The front pin of a robot's balancing cylinder is a loose fit in the link arm, and something has to keep it from creeping out or turning. The pin is 40 mm across, ends flush with a milled face of the arm and has an M12 thread, 20 mm deep, in its centre; the arm offers an M8 thread, 14 mm deep, 38 mm from that centre. The milled face is 76 mm across round the pin and 50 mm across round the M8 thread. The pin carries 42 kN through a roller bearing, so only the bearing's friction tries to turn it; 800 a year, in a hall that is hosed down.

Creep and turning can be stopped by one flat plate that is screwed to the pin and to the arm.

Round the pin it is a disc of 56 mm. Its rim overlaps the arm's face by 8 mm all round, so the pin can't go further in, and the M8 screw keeps it from coming out. A lobe of 14 mm radius reaches the M8 thread and keeps the plate from turning; the M12 screw clamps the pin to the plate. Both rounds stay inside the milled faces.

The turning load is small. With a friction of 0.01 it is 42,000 × 0.01 × 0.02 m = 8 N m, or about 220 N at the M8 screw. The M12 screw lies on the pin's axis, so only friction under its pull carries this moment from the pin to the plate. Tightened to 40 N m, it pulls with about 40 / (0.2 × 0.012 m) = 17 kN. With a friction of 0.1 at a mean radius of 13 mm, the pin's end then holds 17,000 × 0.1 × 0.013 m = 22 N m, over twice the load. Thread locker keeps the screw tight.

Mild steel 8 mm thick is stiff enough to lie flat under both screws. The plate is laser cut with its 13.5 and 9 mm holes in the same pass, then painted. Nothing needs machining, because the holes only clear their screws.

The model, in build123d:

```python
"""Pin keeper."""

import math
from collections import namedtuple
from build123d import *

PLATE_T = 25
SHOULDER_X, SHOULDER_Z = 350, 675
LINK_L = 1150
POSE = {"A1": 0, "A2": -122, "A3": 147, "A4": 0, "A5": -90, "A6": 0}
STOCK = 4  # on cast faces that are machined
LEAD_IN = 0.8
HOUSED = 0.02  # N7, off the bore that holds a ball or roller bearing
PITCH = {3: 0.5, 4: 0.7, 5: 0.8, 6: 1, 8: 1.25, 10: 1.5, 12: 1.75, 14: 2, 16: 2, 20: 2.5, 24: 3}
CLEAR = {3: 3.4, 4: 4.5, 5: 5.5, 6: 6.6, 8: 9, 10: 11, 12: 13.5, 16: 17.5, 24: 25}
REAM_RUN = 3  # the drill goes so much deeper than the reamer
CENTRE = [(0, 0)]
LOW = (Align.CENTER, Align.CENTER, Align.MIN)
WAYS = {"+X": (1, 0, 0), "-X": (-1, 0, 0), "+Y": (0, 1, 0), "-Y": (0, -1, 0), "+Z": (0, 0, 1), "-Z": (0, 0, -1)}


def polar(radius, angle):
    return radius * math.cos(math.radians(angle)), radius * math.sin(math.radians(angle))


def ring(circle, count, start=0):
    """Places spaced evenly on a bolt circle."""
    return [polar(circle / 2, start + k * 360 / count) for k in range(count)]


def groups(circle, count, each, step, start=0):
    """Places on a bolt circle in evenly spaced groups."""
    return [polar(circle / 2, start + g * 360 / count + (k - (each - 1) / 2) * step) for g in range(count) for k in range(each)]


def corners(a, b):
    return [(a, b), (-a, b), (-a, -b), (a, -b)]


def facing(way, x=0, y=0, z=0):
    """The plane through a point that looks along an axis."""
    return Plane((x, y, z), x_dir=(0, 1, 0) if way[1] == "X" else (1, 0, 0), z_dir=WAYS[way])


Seat = namedtuple("Seat", "face d cored depth over at fit", defaults=(0, 0, STOCK + 2, CENTRE, False))
Holes = namedtuple("Holes", "face at d depth finish through pitch point sink", defaults=("", False, 0, 0.36, 0))
Groove = namedtuple("Groove", "face d depth way_in at", defaults=(CENTRE,))
Reducer = namedtuple("Reducer", "length carrier body flange flange_z race bore crank_at sun case_bolt case_at head_z bolt at notch ratio")
A1_GEAR = Reducer(130, 330, 380, 450, (22, 85), (145, 170), 120, 100, 58, 12, ring(416, 24, 7.5), 50, 16, ring(260, 16, 11.25), (30, 13.5), 64)
A2_GEAR = Reducer(125, 280, 320, 380, (10, 85), (128, 146), 56, 72, 15, 12, ring(352, 24, 7.5), 50, 16, groups(236, 4, 4, 14), (-75, 62), 257)
A3_GEAR = Reducer(105, 240, 270, 330, (8, 70), (110, 124), 34, 58, 12, 10, ring(302, 24, 7.5), 38, 12, groups(200, 3, 6, 15, 60), (90, 19), 251)
WRIST_GEAR = Reducer(68, 130, 160, 190, (42, 60), (56, 68), 47, 42, 22, 8, ring(176, 12), 60, 10, groups(98, 3, 3, 20, 60), (15, 10), 119)
Motor = namedtuple("Motor", "side length flange_t spigot circle bolt shaft shaft_l cap")  # cap: the thread of the way to the shaft's rear end
WRIST_MOTOR = Motor(126, 225, 12, 110, 145, 8, 24, 50, 25)
PLATE_X, PLATE_W = (-650, 1060), 1280
ANCHORS = [(x, y) for x in (-570, 980) for y in (-560, 560)]
FOOT_ANCHORS, FOOT_ANCHOR_D, FOOT_ANCHOR_SINK = corners(375, 190) + corners(190, 375), 22, 42  # for countersunk M20 anchors beside the foot bolts
FOOT_BOLTS = corners(375, 280) + corners(280, 375)
FOOT_PINS = corners(328, 328)[::2]
FOOT_PIN_D = 20
BASE_H = 210
BASE_SEAT_Z = 205
CLAMP_BOLTS = [(0, -54), (0, 54)]
SLIDER_L = 70
SLIDER_W = 100
SLIDER_BORE = 60.5
SLIDER_NOSE = 30
SLIDER_Z = (-70, 50, 91)  # its sole, its shoulders and the top of its nose, from the bar
GAUGE_BLOCK_T = 20
GAUGE_BLOCK_EAR = 8
GAUGE_BLOCK_SCREWS = [(-17, 7), (17, 7)]
A2_FACE_Y = -65
A3_FACE_H = 205
PORT_BOLTS = ring(108, 4, 45)
KEEPER_T, KEEPER_SCREW = 8, polar(38, -60)  # the plate that locks the balancer's pin
MOTOR_PLATE_T = 20
WRIST_MODULE = 2.5
Stage = namedtuple("Stage", "wheel pinion angle x seat")
STAGES = {"A4": Stage(44, 24, 39, -142, 55), "A5": Stage(44, 24, 141, -167, 33), "A6": Stage(48, 36, 270, -192, 17)}
MOTOR_AT = {name: polar(WRIST_MODULE * (s.wheel + s.pinion) / 2, s.angle) for name, s in STAGES.items()}
PLATE_BOLTS = [(s * y, z) for y, z in ((40, 127), (96, -37), (76, -105)) for s in (1, -1)] + [(0, -173)]
PLATE_PINS = [(-86, -70), (86, -70)]
PLATE_PIN_D = 8
A4_FACE_X = -248
PLUG_THREAD = (14, 1.5)
GAUGE_THREAD, SHORT_GAUGE, LONG_GAUGE = (8, 1), 22, 36
A2_GAUGE_ANGLE, A3_GAUGE_ANGLE, A5_GAUGE_ANGLE = A2_GEAR.notch[0] - POSE["A2"], 360 - POSE["A3"] - A3_GEAR.notch[0], 15


def aimed(plane, radius, angle, z=0, slant=0):
    """The plane of a cartridge's tip: it looks away from the axis of that plane, and leans toward its z."""
    return Plane(plane.location * Rot(0, 0, angle) * Pos(radius, 0, z) * Rot(0, 90 - slant, 0))


GAUGES = {
    "A1": (facing("+Z", y=A1_GEAR.notch[1] + BASE_SEAT_Z - BASE_H, z=GAUGE_BLOCK_T - SHORT_GAUGE), SHORT_GAUGE, (2, 22)),
    "A2": (aimed(facing("-Y", SHOULDER_X, A2_FACE_Y, SHOULDER_Z), A2_GEAR.flange / 2 + 1, A2_GAUGE_ANGLE, A2_GEAR.notch[1]), LONG_GAUGE, (6, 25)),
    "A3": (aimed(facing("-Y", LINK_L, -A3_FACE_H), A3_GEAR.flange / 2 + 3, A3_GAUGE_ANGLE, -A3_GEAR.notch[1]), SHORT_GAUGE, (4, 21)),
    "A4": (aimed(facing("-X", A4_FACE_X), WRIST_GEAR.body / 2 + 1, *WRIST_GEAR.notch), SHORT_GAUGE, (0, 14)),
    "A5": (aimed(facing("-Y"), 73, A5_GAUGE_ANGLE, -74, -20), LONG_GAUGE, (5, 35)),
    "A6": (aimed(Plane.XY, WRIST_GEAR.body / 2 + 1, -WRIST_GEAR.notch[0], -1, 40), LONG_GAUGE, (-4, 29)),
}


def gauge_hole(axis):
    tip, _, (low, high) = GAUGES[axis]
    return [Holes(tip.offset(high), CENTRE, GAUGE_THREAD[0], high - low, "tap", True, GAUGE_THREAD[1])]


EYE_D = 90
EYE_W = 50
EYE_BEARING, EYE_THREAD_L, NIPPLE_ANGLE = (68, 38), 24, -70  # outside and width of an SL04 5008 PP, 82 kN dynamic against the rod's 42 kN
STUD_SCREWS = ring(24, 3, 90)
BARREL_D = 80
ROD_D = 32
HEAD_L = 50
EYE_NECK = 75
GUIDE_D = 40
GUIDE_L = 26
ROD_SEAL_Z, ROD_SEAL_GROOVE = 11, (40, 8)  # a closed groove in the head, as ISO 5597 asks
ACCUMULATOR_AT = 112
GAUGE_AT = 78


def half_section(points):
    """A face to revolve about Z, from (radius, z) or (radius, z, blend radius)."""
    with BuildSketch() as section:
        Polygon(*[p[:2] for p in points], align=None)
        for p in points:
            if len(p) > 2 and p[2]:
                fillet(section.vertices().sort_by_distance((p[0], p[1], 0))[0], p[2])
    return Plane.XZ * section.sketch.face()


def turned(points, plane=Plane.XY):
    return Solid.revolve(plane * half_section(points), 360, Axis(plane.origin, plane.z_dir))


def outline(circles, inset=0.0, lean=0.0):
    """Arcs of the circles (x, y, radius, lean) joined by their tangents, set in by inset and by a share of each one's lean."""
    rounds = [(Vector(c[0], c[1]), c[2] - inset - lean * (c[3] if len(c) > 3 else 0)) for c in circles]
    normals = []
    for (a, ra), (b, rb) in zip(rounds, rounds[1:] + rounds[:1]):
        normals.append(math.degrees(math.atan2((b - a).Y, (b - a).X) - math.acos((ra - rb) / (b - a).length)))
    edges = []
    for k, (centre, r) in enumerate(rounds):
        sweep = (normals[k] - normals[k - 1]) % 360 - (360 if r < 0 else 0)
        arc = [centre + Vector(*polar(r, normals[k - 1] + sweep * f)) for f in (0, 0.5, 1)]
        after, r_after = rounds[(k + 1) % len(rounds)]
        edges += [Edge.make_three_point_arc(*arc), Edge.make_line(arc[2], after + Vector(*polar(r_after, normals[k])))]
    return Wire(edges)


def oblong(x0, x1, y0, y1, r):
    return [(x1 - r, y0 + r, r), (x1 - r, y1 - r, r), (x0 + r, y1 - r, r), (x0 + r, y0 + r, r)]


def log(plane, d, low, high):
    """A round boss or core print that lies in the parting."""
    return Solid.make_cylinder(d / 2, high - low, plane.offset(low))


def cutter(cut):
    """What one seat or hole takes away."""
    r = cut.d / 2
    if isinstance(cut, Groove):
        return log(Plane.XY, cut.d, -cut.depth, 0)
    if isinstance(cut, Seat):
        mouth = [(r, -LEAD_IN), (r + LEAD_IN, 0), (r + LEAD_IN, cut.over)] if cut.fit else [(r, cut.over)]
        return turned([(0, -cut.depth), (r, -cut.depth), *mouth, (0, cut.over)])
    if cut.finish == "tap" and not cut.through:
        pitch = cut.pitch or PITCH[cut.d]
        core, end = r - pitch / 2, -cut.depth - 3 * pitch
        return turned([(0, end - cut.point * core), (core, end), (core, -cut.depth), (r, -cut.depth), (r, 0.5), (0, 0.5)])
    if cut.finish == "ream" and not cut.through:
        core, end = (math.floor(cut.d) - 0.3) / 2, -cut.depth - REAM_RUN
        return turned([(0, end - cut.point * core), (core, end), (core, -cut.depth), (r, -cut.depth), (r, 0.5), (0, 0.5)])
    if cut.sink:
        return turned([(0, -cut.depth - 1), (r, -cut.depth - 1), (r, r - cut.sink / 2), (cut.sink / 2 + 0.5, 0.5), (0, 0.5)])
    return turned([(0, -cut.depth - (1 if cut.through else cut.point * r)), (r, -cut.depth - cut.through), (r, 0.5), (0, 0.5)])


def machine(cuts):
    """Takes seats and holes out of the part that is being built."""
    for cut in cuts:
        with Locations(*[cut.face.location * Pos(*at) for at in cut.at]):
            add(cutter(cut), mode=Mode.SUBTRACT)


def seen_from_behind(places):
    return [(u, -v) for u, v in places]


ROD_THREAD = 24
Plate = namedtuple("Plate", "outline thickness cut machined")
MOTOR_PLATE_BORES = list(MOTOR_AT.values())
PORT_GAUGE, PORT_ACCUMULATOR = (12, 1.5), (18, 1.5)
HEAD_HALF_W, HEAD_END, SPOT = 26, ACCUMULATOR_AT + 27, 3
HEAD_PLUG_FACES = [facing(way, y=side * (HEAD_END - SPOT), z=HEAD_L / 2) for way, side in (("+Y", 1), ("-Y", -1))]
GAUGE_FACE, ACCUMULATOR_FACE = facing("-X", SPOT - HEAD_HALF_W, GAUGE_AT, HEAD_L / 2), facing("-Z", z=1)
ACCUMULATOR_PORTS = [(0, -ACCUMULATOR_AT), (0, ACCUMULATOR_AT)]
NIPPLE_FACE = aimed(Plane.XY, EYE_D / 2, NIPPLE_ANGLE, EYE_W / 2)
BLOCK_H, BLOCK_T, BLOCK_SCREW = 28, 20, (17, 18)
HOLDER_BOLTS = [(272, -25), (272, 25)]
HOLDER_CLAMP = (176, -75)


def head_half(side):
    return [(side * x, side * y, r) for x, y, r in ((0, 0, 50), (HEAD_HALF_W + 12, 54, -12), (HEAD_HALF_W - 10, HEAD_END - 10, 10), (10 - HEAD_HALF_W, HEAD_END - 10, 10), (-HEAD_HALF_W - 12, 54, -12))]


def slider_half(side):
    (sole, shoulder, top), body, nose = SLIDER_Z, SLIDER_L / 2, SLIDER_NOSE / 2
    return [(side * x, y, r) for x, y, r in ((body - 4, sole + 4, 4), (body - 4, shoulder - 4, 4), (nose + 8, shoulder + 8, -8), (nose - 4, top - 4, 4))]


PLATES = {
    "Floor plate": Plate(oblong(*PLATE_X, -PLATE_W / 2, PLATE_W / 2, 8), PLATE_T, [(at, 26) for at in ANCHORS],
                         [Holes(facing("+Z", z=PLATE_T), FOOT_BOLTS, 24, PLATE_T, "tap", True), Holes(facing("+Z", z=PLATE_T), FOOT_PINS, FOOT_PIN_D, PLATE_T, "ream", True),
                          Holes(facing("+Z", z=PLATE_T), FOOT_ANCHORS, FOOT_ANCHOR_D, PLATE_T, through=True, sink=FOOT_ANCHOR_SINK)]),
    "Motor plate": Plate([(105, 105, 36), (-105, 105, 36), (-111, 10, 24), (-45, -149, 36), (45, -149, 36), (111, 10, 24)], MOTOR_PLATE_T, [(at, WRIST_MOTOR.spigot - 3) for at in MOTOR_PLATE_BORES],
                         [Seat(facing("-Z"), WRIST_MOTOR.spigot, WRIST_MOTOR.spigot - 4, MOTOR_PLATE_T, 0, seen_from_behind(MOTOR_PLATE_BORES), True),
                          Holes(facing("-Z"), [(u + a, b - v) for u, v in MOTOR_PLATE_BORES for a, b in ring(WRIST_MOTOR.circle, 4, 45)], 8, 13, "tap"),
                          Holes(facing("-Z"), seen_from_behind(PLATE_BOLTS), CLEAR[8], MOTOR_PLATE_T, through=True), Seat(facing("-Z"), 14, 0, 9, 0, seen_from_behind(PLATE_BOLTS)),
                          Holes(facing("-Z"), seen_from_behind(PLATE_PINS), PLATE_PIN_D + 0.03, MOTOR_PLATE_T, "ream", True)]),
    "Balancer eye": Plate([(0, 0, EYE_D / 2), (EYE_NECK - 5, -17, 5), (EYE_NECK - 5, 17, 5)], EYE_W, [],
                          [Seat(facing("+Z", z=EYE_W), EYE_BEARING[0] - HOUSED, 0, (EYE_W + EYE_BEARING[1]) / 2, 0, fit=True), Seat(facing("+Z", z=(EYE_W - EYE_BEARING[1]) / 2), 62, 0, (EYE_W - EYE_BEARING[1]) / 2, 0),
                           Holes(facing("+X", EYE_NECK, z=EYE_W / 2), CENTRE, ROD_THREAD, EYE_THREAD_L + 3, "tap", pitch=2), Holes(NIPPLE_FACE, CENTRE, 6, (EYE_D - EYE_BEARING[0]) / 2, "tap", True)]),
    "Pin keeper": Plate([(0, 0, 28), (*KEEPER_SCREW, 14)], KEEPER_T, [((0, 0), CLEAR[12]), (KEEPER_SCREW, CLEAR[8])], []),
    "Stud keeper": Plate([(0.5, 0, 28), (-0.5, 0, 28)], KEEPER_T, [(at, CLEAR[8]) for at in STUD_SCREWS], []),
    "Stop slider": Plate(slider_half(1) + slider_half(-1)[::-1], SLIDER_W, [], [Holes(facing("+X", SLIDER_L / 2, z=SLIDER_W / 2), CENTRE, SLIDER_BORE, SLIDER_L, through=True)]),
    "Gauge block": Plate([(21, 2, 2), (21, GAUGE_BLOCK_EAR - 2, 2), (11, GAUGE_BLOCK_EAR + 2, -2), (7, 13, 2), (-7, 13, 2), (-11, GAUGE_BLOCK_EAR + 2, -2), (-21, GAUGE_BLOCK_EAR - 2, 2), (-21, 2, 2)], GAUGE_BLOCK_T, [],
                          [*gauge_hole("A1"), *[Holes(facing("+Y", u, GAUGE_BLOCK_EAR, v), CENTRE, CLEAR[5], GAUGE_BLOCK_EAR, through=True) for u, v in GAUGE_BLOCK_SCREWS]]),
    "Balancer head": Plate(head_half(1) + head_half(-1), HEAD_L, [],
                           [Seat(facing("-Z"), BARREL_D, 0, 8, 0, fit=True), Seat(facing("-Z", z=8), ROD_D + 0.4, 0, HEAD_L - GUIDE_L - 7, 0, fit=True),
                            Groove(facing("-Z", z=ROD_SEAL_Z), *ROD_SEAL_GROOVE, ROD_D + 0.4), Seat(facing("+Z", z=HEAD_L), GUIDE_D, 0, GUIDE_L, 0, fit=True), Holes(facing("-Z", z=8), [(0, -27), (0, 27)], 6, 19),
                            Seat(ACCUMULATOR_FACE, 40, over=2, at=ACCUMULATOR_PORTS), Holes(ACCUMULATOR_FACE, ACCUMULATOR_PORTS, PORT_ACCUMULATOR[0], 16, "tap", pitch=PORT_ACCUMULATOR[1]),
                            *[cut for face in HEAD_PLUG_FACES for cut in (Seat(face, 30, over=SPOT + 2), Holes(face, CENTRE, 10, HEAD_END - SPOT - 25), Holes(face, CENTRE, PLUG_THREAD[0], 12, "tap", pitch=PLUG_THREAD[1]))],
                            Seat(GAUGE_FACE, 24, over=SPOT + 2), Holes(GAUGE_FACE, CENTRE, PORT_GAUGE[0], 15, "tap", pitch=PORT_GAUGE[1])]),
    "Hood block": Plate(oblong(-12, 26, 0, BLOCK_H, 2), BLOCK_T, [],
                        [Holes(facing("+Y", y=BLOCK_H, z=BLOCK_T / 2), CENTRE, CLEAR[8], BLOCK_H, through=True), Holes(facing("+Z", z=BLOCK_T), [BLOCK_SCREW], 5, BLOCK_T, "tap", True)]),
    "Port cover": Plate([(0.5, 0, 62.5), (-0.5, 0, 62.5)], 3, [(at, CLEAR[6]) for at in PORT_BOLTS], []),
    "Hose holder": Plate([(272, 25, 16), (225, 10, 30), (128, -75, 18), (230, -75, 22), (272, -25, 16)], 8, [(at, CLEAR[8]) for at in HOLDER_BOLTS],
                         [Holes(facing("+Z", z=8), [(HOLDER_CLAMP[0] + v, HOLDER_CLAMP[1]) for _, v in CLAMP_BOLTS], 8, 8, "tap", True)]),
}
name = "Pin keeper"

plate = PLATES[name]
with BuildPart() as piece:
    extrude(Face(outline(plate.outline)), plate.thickness, dir=(0, 0, 1))
    for at, d in plate.cut:
        with Locations(at):
            Cylinder(d / 2, plate.thickness, align=LOW, mode=Mode.SUBTRACT)
    machine(plate.machined)

result = piece.part
```
